Needed: 4,000 a year, for the long sides of a 200 x 148 mm frame that tops a small stand.

Datum: x from mid-length, y inward from the outer face, z up from the leg tops.

- Rosewood short rails meet it on 45 degree planes from the frame's corners. Their section is 23.5 wide and 13 high; the top falls from y = 14 on an arc to z = 5.5 at the outer face, with a 4 mm rounded brow.
- Their mortises run along x: 6.5 (y) x 3.5 (z), corners R1.55, centred at y = 20.3, z = 7.75, floor at x = ±92.5. Mouths widen to y = 12.85, as far as x = ±86.9.
- Leg tenons: 5.7 (x) x 3.4, round-ended, 6.5 high, centred at x = ±87.8, y = 5.7.
- Leg haunches: R8 about x = ±79, z = -6.
- Panel tongue: z = 6 to 9.4, edge at y = 20, moving 0.5 either way; corners R13 at x = ±80.3.
- Load: 100 N down, mid-length, from the tongue.

The rail has to hold a moving panel and still keep a sound tenon at each end. It is rosewood with the grain lengthwise, routed from a planed strip: from below while the top is flat, then crowned from above to match the short rails.

Each tenon is 6.4 x 3.4 mm with 1.5 mm rounded edges to suit the routed mortise. It stops 0.5 mm short of the floor, for spare glue. A square root, 2.5 mm wide, runs along the mitre.

The groove is 3.5 mm high with its floor at y = 19, which leaves 0.5 mm when the panel moves fully out. It runs out on 16 mm radii, because a straight groove would take 4.5 mm of the tenon's width.

Round-ended mortises, 5.8 x 3.5 x 7 mm, take the legs. Between them the underside follows the haunches up to z = 2. Counting only a 14 x 8 mm block of the section, 100 N gives 100 x 169 / 4 / 149 = 28 MPa, against about 118.

The part in CadQuery (millimetres):

```python
"""Long rail."""

import cadquery as cq

LENGTH = 200
HEIGHT = 93
EDGE_R = 2  # on the legs' edges, along the rails and up the mitres
HAUNCH_R = 8  # where a rail's underside curves into a leg
RAIL_W, RAIL_H = 23.5, 13
CROWN_W, CROWN_H, BROW_R = 14, 7.5, 4  # the top slopes away to a brow, over an upright band that runs on into the legs
RELIEF = 2  # of a rail's underside between the legs; the joint with the leg lies so much lower
LIP, GROOVE_W, GROOVE_DEPTH = 3.5, 3.5, 4.5  # the panel's groove and the lip above it
GROOVE_END, GROOVE_END_R = 18, 16  # inset and radius of its run-out in a long rail, which spares the tenon
PLAY = 0.1  # comes off each tenon and the panel's tongue
END_ROOM = 0.5  # beyond each tenon's end, for spare glue
LEAD_IN = 0.4  # chamfer on the tenons and the tongue
MITRE_MORTISE_W, MITRE_MORTISE_FLOOR = 6.5, 7.5  # in a short rail, in line with the groove
TENON_R, TENON_ROOT = 1.5, 2.5  # a long rail's tenon has round edges, and a square root along the mitre
LEG_MORTISE_L, LEG_MORTISE_W, LEG_MORTISE_DEPTH = 5.8, 3.5, 7  # under each end of each rail
LEG_MORTISE_ALONG, LEG_MORTISE_ACROSS = 12.2, 5.7  # insets of its middle, which leave 2 of wood to the mitre and the crown
LEG_W = 13
GROOVE_Z, GROOVE_FLOOR = RAIL_H - LIP - GROOVE_W / 2, RAIL_W - GROOVE_DEPTH
TENON_W, TENON_H, TENON_END = MITRE_MORTISE_W - PLAY, GROOVE_W - PLAY, MITRE_MORTISE_FLOOR + END_ROOM
TENON_Y, ROOT_END = RAIL_W - TENON_W / 2, RAIL_W - TENON_W - TENON_ROOT


def leg_mortises(length):
    return [(side * (length / 2 - LEG_MORTISE_ALONG), LEG_MORTISE_ACROSS) for side in (-1, 1)]


def frame_outline():
    """The frame's edge from the side: x is the inset and y the height above the legs."""
    brow, crest = (0, RAIL_H - CROWN_H), (CROWN_W, RAIL_H)
    outline = (
        cq.Workplane()
        .moveTo(*brow)
        .lineTo(0, 0)
        .lineTo(LENGTH, 0)
        .lineTo(LENGTH, RAIL_H)
        .lineTo(*crest)
        .tangentArcPoint(brow, relative=False)
        .close()
    )
    return cq.Sketch().face(outline.val()).vertices("<X and (not <Y)").fillet(BROW_R).reset()


def mitred_rail(length):
    """What all four rails share. z = 0 lies on the legs, y = 0 is the outer face, and y runs inward."""
    # The crowned edge and its softened corners
    end = (
        cq.Workplane("XZ", origin=(-length / 2, 0, 0))
        .placeSketch(frame_outline())
        .extrude(-2 * RAIL_W)
    )
    rail = (
        cq.Workplane("YZ")
        .placeSketch(frame_outline())
        .extrude(-length / 2)
        .intersect(end)
        .edges("%ELLIPSE")
        .fillet(EDGE_R)
        .mirror("YZ", union=True)
    )
    # The arch between the legs
    arch = (
        cq.Workplane("XZ")
        .center(0, RELIEF - HEIGHT / 2)
        .rect(length - 2 * LEG_W, HEIGHT)
        .extrude(-RAIL_W)
        .edges("|Y")
        .fillet(HAUNCH_R)
    )
    rail = rail.cut(arch).edges(cq.NearestToPointSelector((0, 0, RELIEF))).fillet(EDGE_R)
    # The mitres
    mitres = (
        cq.Workplane()
        .polyline([
            (-length / 2, 0),
            (length / 2, 0),
            (length / 2 - RAIL_W, RAIL_W),
            (-length / 2 + RAIL_W, RAIL_W),
        ])
        .close()
        .extrude(RAIL_H)
    )
    # A closed mortise for each leg
    mortises = (
        cq.Workplane()
        .pushPoints(leg_mortises(length))
        .slot2D(LEG_MORTISE_L, LEG_MORTISE_W)
        .extrude(LEG_MORTISE_DEPTH)
    )
    return rail.intersect(mitres).cut(mortises)


# A hidden tenon stands out of each mitre
tenons = (
    cq.Workplane("YZ")
    .center(TENON_Y, GROOVE_Z)
    .rect(TENON_W, TENON_H)
    .extrude(LENGTH / 2 - TENON_END, both=True)
    .edges("|X")
    .fillet(TENON_R)
    .faces("<X or >X")
    .edges()
    .chamfer(LEAD_IN)
)
# Its root
root_x, root_tip_x = LENGTH / 2 - ROOT_END, LENGTH / 2 - RAIL_W + TENON_ROOT
roots = (
    cq.Workplane("XY", origin=(0, 0, GROOVE_Z))
    .polyline([
        (-root_x, ROOT_END),
        (root_x, ROOT_END),
        (root_x, ROOT_END + TENON_ROOT),
        (root_tip_x, RAIL_W),
        (-root_tip_x, RAIL_W),
        (-root_x, ROOT_END + TENON_ROOT),
    ])
    .close()
    .extrude(TENON_H / 2, both=True)
)
# The panel's groove runs out at the tenons
groove = (
    cq.Workplane("XY", origin=(0, GROOVE_FLOOR + GROOVE_END_R, GROOVE_Z))
    .slot2D(LENGTH - 2 * GROOVE_END, 2 * GROOVE_END_R)
    .extrude(GROOVE_W / 2, both=True)
)

result = mitred_rail(LENGTH).union(tenons).union(roots).cut(groove)
```
